When a pipette's volume is dialled, the user must feel ten steps a turn, and the dial must be pulled into each; this part makes the click against a turning acetal ring below it. That ring has ten V-shaped radial notches between 9.8 and 14.3 mm diameter, 1.6 mm deep with straight flanks and slightly blunted crests; from their floors as zero, a coil spring of 14.2 mm outside diameter presses down from 2.8 mm with 3.2 N, rising to 4.3 N as the part lifts. The part may rise and fall but not turn: the housing's bore is at least 14.6 mm, with two opposite slots 3.1 mm wide right through its wall, and a sliding shaft 9.2 mm over its corners passes through the middle. Dial torque is at most 50 N mm; 100,000 a year, greased once.

The part is a thin plate with teeth below, a seat for the spring above and two keys at its sides. PA6 runs well against the acetal ring, since unlike plastics wear less on each other.

Ten teeth match the notches. At the mean diameter of 12 mm their flanks rise at about 42°, steep enough for the spring to pull the dial in while they are greased. The tips are blunted by 0.1 mm.

The keys are 3 mm wide and reach 16.1 mm across, about 0.7 mm into each slot. At 50 N mm each bears 50/(2 x 7.7) = 3.2 N, so a 1 mm plate is enough. The 0.1 mm of play lets them slide, at the price of a little lost motion in the dial.

The plate is 14.4 mm across, to carry the spring, and its 9.5 mm bore clears the shaft. One mould core forms teeth and bore together.

CAD program (CadQuery, mm):

```python
"""Click ring."""

import math

import cadquery as cq

FIT = 0.1
CLICKS = 10
TUBE_BORE = 9.5
GUIDE = 3
RING_D = 16.4
CLICK = 360 / CLICKS
CROWN, CROWN_HEIGHT, CLICK_PLATE = (9.8, 14.3), 1.7, 1.1  # the click's face teeth: bore and outside; their flanks rise at 42 degrees, and are greased


def crown():
    """The click's face teeth, with helical flanks and crests blunted by 0.1 mm; a notch lies on +X."""
    half = math.radians(CLICK / 2)
    notch = cq.Solid.makeLoft(
        [
            cq.Wire.makePolygon(
                [cq.Vector(r * math.cos(k * half), r * math.sin(k * half), abs(k) * CROWN_HEIGHT) for k in (-1, 0, 1)],
                close=True,
            )
            for r in (CROWN[0] / 2 - 0.3, CROWN[1] / 2 + 1)
        ],
        True,
    )
    teeth = (
        cq.Workplane("XY", origin=(0, 0, -0.5))
        .circle(CROWN[1] / 2)
        .circle(CROWN[0] / 2)
        .extrude(CROWN_HEIGHT - 0.1 + 0.5)
    )
    for i in range(CLICKS):
        teeth = teeth.cut(cq.Workplane(obj=notch).rotate((0, 0, 0), (0, 0, 1), i * CLICK))
    return teeth


teeth = (
    crown()
    .rotate((0, 0, 0), (0, 0, 1), CLICK / 2)
    .rotate((0, 0, 0), (1, 0, 0), 180)
    .translate((0, 0, CROWN_HEIGHT))
)
plate = cq.Workplane("XY", origin=(0, 0, CROWN_HEIGHT + 0.1))
ring = (
    plate.circle((CROWN[1] + FIT) / 2)
    .extrude(CLICK_PLATE - 0.1)
    .union(plate.rect(GUIDE, RING_D - 0.3).extrude(CLICK_PLATE - 0.1))
    .cut(plate.circle(TUBE_BORE / 2).extrude(CLICK_PLATE - 0.1))
    .faces(">Z")
    .edges("|Y")
    .chamfer(0.3)
    .union(teeth)
)

result = ring
```
